Two 3 mm ABS body shells of a delivery robot meet over its crown with a 0.6 mm gap, and this part has to keep them flush there and keep drips off the electronics below. Both inner surfaces are given: with the floor and the robot's middle plane as datum, the seam's outside is 970 mm up in the middle and has fallen to about 901 mm at 169 mm to each side, while the electronics reach 138 mm from the middle. The front shell is fitted first and the rear one slides on from behind and must come off again for service; 50 are needed a year, for indoor use, and no load is carried beyond a hand's touch.

The part is a curved strip under the seam, bonded to the front shell only, so the rear shell can still slide off. It follows two slightly different surfaces, which printing in PA12 gives without a tool.

- **Width:** 14 mm to each side of the seam: beside the gutter, that leaves 13 mm for a glue line in front and 9 mm for a guiding ledge behind.
- **Step:** under the front shell it lies 0.15 mm off the wall, for adhesive. Under the rear shell it lies 0.45 mm off, so that shell slides over it and is still held close to flush.
- **Thickness:** between about 6 and 7.5 mm, which leaves 3 mm under the gutter. That is stiff enough to keep the two edges in line: a hand's push of 50 N on 50 mm of the ledge bends it by about 0.1 mm.
- **Length:** it reaches about 165 mm to each side, and about 160 mm at the lower corner of its ends, where water leaves it. That is past the electronics' 138 mm, so water that runs along the strip to its ends drops clear.
- **Drips:** near the middle of a plain strip, water need not get that far. Behind the seam it would fall about 0.6 mm over 14 mm to the open back edge, and only about 0.5 mm over the first 30 mm to the side, so water that enters there could run off the back onto the electronics. A gutter along the top catches it, from 1 mm in front of the seam to 5 mm behind it and open at both ends. It is 4 mm deep: water stands about 3 mm high on level nylon before it spreads, so a 3 mm gutter could be full to its edge in the middle. From there to the electronics' edge its floor falls about 39 mm, so the water runs on to the ends.
- **Ends:** cut square to the strip, without thin points.

The model, in CadQuery:

```python
"""Seam lap. Bonded inside the front shell. The rear shell lies over it, so the seam stays flush, and a gutter along its top keeps drips off the electronics."""

from math import atan2, cos, dist, hypot, pi, radians, remainder, sin, tan, tanh
import cadquery as cq

SEAM_X = -20  # the body's widest section, where its two shells meet
EGG_FRONT, EGG_REAR, EGG_HALF = 260, 296, 242  # from the seam to the chest and to the back; half width
EGG_WAIST, EGG_TOP, EGG_FOOT = 510, 970, 268  # heights of the widest line and of the two poles
EGG_FULL = dict(front=2.3, rear=2.8, top=2.8, foot=3.4)  # how full each quarter is: 2 would be an ellipse
SEAM_DRAFT = (1.2, 55)  # each shell draws in this much over about this depth, to leave its tool
WALL = 3  # formed shells and printed panels
BOND = 0.15
FACE_X, FACE_Z, FACE_TILT = -281, 743, 7.5  # middle of the flange that carries the window, and its lean
FACE_HALF_W, FACE_HALF_H = 186, 158  # window
FACE_CORNERS = ((160, 130), (175, -140))  # where its four arcs would meet, above and below
FACE_CORNER_R = (118, 104)
BEZEL_W = 9
HOOD_RIM, HOOD_FLARE, HOOD_BLEND = 7, 20, 110  # the hood round the face: edge radius, growth, blend into the body
HOOD_DRAFT = 0.03
HEIGHT = 1000
FACE = cq.Plane((FACE_X, 0, FACE_Z), xDir=(0, -1, 0), normal=(-cos(radians(FACE_TILT)), 0, sin(radians(FACE_TILT))))
AROUND = 64  # points on a section
SEAM_LAP = (14, 770, 52)  # under the seam on the crown: to each side of it; the height and the angle from upright at which its ends are cut square
GUTTER = (1, 5, 4)  # along the lap's top: how far it reaches before and behind the seam, and its depth under the ledge


def norm(a, b, n):
    return (abs(a) ** n + abs(b) ** n) ** (1 / n)


def solve(f, low, high):
    """Where f turns from negative to positive."""
    for _ in range(28):
        mid = (low + high) / 2
        low, high = (mid, high) if f(mid) < 0 else (low, mid)
    return low


def spread(points, shares):
    """Points at these shares of a line's length."""
    run = [0]
    for a, b in zip(points, points[1:]):
        run.append(run[-1] + dist(a, b))
    spots = [(min(sum(r <= s * run[-1] for r in run), len(run) - 1), s * run[-1]) for s in shares]
    points = [cq.Vector(*p) for p in points]
    return [points[i - 1] + (points[i] - points[i - 1]) * ((s - run[i - 1]) / (run[i] - run[i - 1])) for i, s in spots]


def lofted(rings, inset, first, last):
    """The solid through rings of points, drawn in by inset square to its surface. first, last: its two end planes."""
    wires = []
    for i, ring in enumerate(rings):
        before, after, points = rings[max(i - 1, 0)], rings[min(i + 1, len(rings) - 1)], []
        for j, p in enumerate(ring):
            along = sum(((b - a).normalized() for a, b in ((before[j], p), (p, after[j])) if a is not b), cq.Vector())
            around = (ring[(j + 1) % len(ring)] - p).normalized() + (p - ring[j - 1]).normalized()
            q = p - around.cross(along).normalized() * inset
            if i == 0:
                q = q - first.zDir * (q - first.origin).dot(first.zDir)
            if i == len(rings) - 1:
                q = p - last.zDir * ((p - last.origin).dot(last.zDir) + inset)
            points.append(q)
        edge = cq.Edge.makeSpline(points, periodic=True, parameters=list(range(len(points) + 1)))
        wires.append(cq.Wire.assembleEdges([edge]))
    return cq.Solid.makeLoft(wires)


def egg(x, y, z):
    """Negative inside the body's egg."""
    length, n = (EGG_FRONT, EGG_FULL["front"]) if x < SEAM_X else (EGG_REAR, EGG_FULL["rear"])
    height, m = (EGG_TOP - EGG_WAIST, EGG_FULL["top"]) if z > EGG_WAIST else (EGG_WAIST - EGG_FOOT, EGG_FULL["foot"])
    return norm(norm((x - SEAM_X) / length, y / EGG_HALF, n), (z - EGG_WAIST) / height, m) - 1 + SEAM_DRAFT[0] * tanh(abs(x - SEAM_X) / SEAM_DRAFT[1]) / EGG_HALF


def egg_reach(z, way):
    """From the seam's middle at height z to the egg."""
    return solve(lambda r: egg(SEAM_X + r * way[0], r * way[1], z + r * way[2]), 0, 600)


def face_outline(grow):
    (top_x, top_y), (low_x, low_y) = FACE_CORNERS
    outline = (
        cq.Workplane("XY")
        .moveTo(top_x, top_y)
        .threePointArc((0, FACE_HALF_H), (-top_x, top_y))
        .threePointArc((-FACE_HALF_W, -20), (-low_x, low_y))
        .threePointArc((0, -FACE_HALF_H), (low_x, low_y))
        .threePointArc((FACE_HALF_W, -20), (top_x, top_y))
        .close()
        .val()
    )
    window = cq.Face.makeFromWires(outline)
    window = window.fillet2D(FACE_CORNER_R[0], [v for v in window.Vertices() if abs(v.Y - top_y) < 0.01])
    window = window.fillet2D(FACE_CORNER_R[1], [v for v in window.Vertices() if abs(v.Y - low_y) < 0.01])
    return window.outerWire().offset2D(grow)[0]


def past_seam(ring, way):
    """Two more rings beyond the seam, with draft: the formed sheet is trimmed there."""
    middle = cq.Vector(SEAM_X, 0, EGG_WAIST)
    return [[p + cq.Vector(way * step, 0, 0) + (p - middle).normalized() * step * 0.03 for p in ring] for step in (28, 14)]


def face_rim():
    rim = face_outline(BEZEL_W + 2)
    return sorted((atan2(p.y, p.x), p.Length) for p in rim.positions([k / 1440 for k in range(1440)]))


def hood_edge(rim, turn):
    """Where the hood starts to round into the face's flange, and the way out from the face's middle."""
    out = FACE.xDir * cos(turn) + FACE.yDir * sin(turn)
    reach = rim[sum(a < remainder(turn, 2 * pi) for a, _ in rim) - 1][1]
    return FACE.origin + out * reach - FACE.zDir * HOOD_RIM, out


def head_point(edge, share):
    """The egg with the hood blended into it, a share of the way from the seam to this point of the hood's edge."""
    wide, deep = hypot(edge.y, edge.z - FACE_Z), SEAM_X - edge.x
    lean = atan2(deep, wide) * share
    way = (-sin(lean), edge.y / wide * cos(lean), (edge.z - FACE_Z) / wide * cos(lean))
    body = egg_reach(FACE_Z, way)
    hood = solve(lambda r: r * cos(lean) - wide - HOOD_FLARE * (1 - min(r * sin(lean) / deep, 1) ** 3), 0, 600)
    blend = HOOD_BLEND * (1 - 0.8 * share**12)
    swell = (max(hood - body, 0) + max(1 - abs(hood - body) / blend, 0) ** 3 * blend / 6) * sin(min(share / 0.7, 1) * pi / 2) ** 2
    room = egg_reach(FACE_Z, (0, edge.y / wide, (edge.z - FACE_Z) / wide)) / (cos(lean) + HOOD_DRAFT * sin(lean)) - body  # up to the cone that still leaves the tool
    r = body + (swell * room / norm(swell, room, 10) if room > 0.001 else room)
    return SEAM_X + r * way[0], r * way[1], FACE_Z + r * way[2]


def front_rings():
    """Sections of the front shell, from the seam over the hood to the face's flange."""
    rim, lines = face_rim(), []
    for j in range(AROUND):
        edge, out = hood_edge(rim, -pi / 2 + 2 * pi * j / AROUND - 0.42 * sin(2 * pi * j / AROUND))
        points = spread([head_point(edge, k / 200) for k in range(201)], [1 - (1 - k / 30) ** 1.6 for k in range(31)])
        run = (points[-1] - points[-2]).normalized()
        corner = points[-1] - run * ((points[-1] - FACE.origin).dot(FACE.zDir) / run.dot(FACE.zDir))
        end = corner - out * HOOD_RIM
        lines.append(points + [points[-1] * (1 - t) ** 2 + corner * 2 * t * (1 - t) + end * t * t for t in (0.2, 0.4, 0.6, 0.8, 1)])
    rings = [list(ring) for ring in zip(*lines)]
    return past_seam(rings[0], 1) + rings


def rear_rings():
    lines = []
    for j in range(AROUND):
        turn = -pi / 2 - 2 * pi * j / AROUND
        side, line = cq.Vector(0, -EGG_HALF * cos(turn), 350 * sin(turn)).normalized(), []
        for k in range(121):
            lean = radians(85) * k / 120
            way = (sin(lean), side.y * cos(lean), side.z * cos(lean))
            r = egg_reach(EGG_WAIST + 50, way)
            line.append((SEAM_X + r * way[0], r * way[1], EGG_WAIST + 50 + r * way[2]))
        lines.append(spread(line, [k / 24 for k in range(25)]))
    rings = [list(ring) for ring in zip(*lines)]
    return past_seam(rings[0], -1) + rings


def front_body(inset):
    return lofted(front_rings(), inset, cq.Plane.named("YZ", (SEAM_X + 28, 0, 0)), FACE)


def rear_body(inset):
    rings = rear_rings()
    top, foot = rings[-1][AROUND // 2], rings[-1][0]
    back = cq.Plane((top + foot) * 0.5, xDir=(0, 1, 0), normal=(top.z - foot.z, 0, foot.x - top.x))
    return lofted(rings, inset, cq.Plane.named("YZ", (SEAM_X - 28, 0, 0)), back)


(lap, apex, angle), sides = SEAM_LAP, []
half = (HEIGHT - apex) * tan(radians(angle))
for body, way, gap in ((front_body, -1, BOND), (rear_body, 1, 3 * BOND)):
    side = (
        cq.Workplane("YZ", origin=(SEAM_X, 0, 0))
        .polyline([(0, apex), (half, HEIGHT), (-half, HEIGHT)])
        .close()
        .extrude(way * lap)
        .intersect(cq.Workplane(obj=body(WALL + gap)))
    )
    sides.append(side)
before, behind, depth = GUTTER
floor = WALL + 3 * BOND + depth  # the gutter's floor, from the rear shell's skin
gutter = (
    cq.Workplane("XY", origin=(SEAM_X + (behind - before) / 2, 0, HEIGHT))
    .box(before + behind, 2 * half, 2 * (HEIGHT - apex))  # past the strip's ends, so both stay open
    .cut(cq.Workplane(obj=rear_body(floor)))
)
strip = (
    sides[0]
    .union(sides[1])
    .cut(cq.Workplane(obj=rear_body(floor + WALL)))
    .cut(gutter)
)

result = strip
```
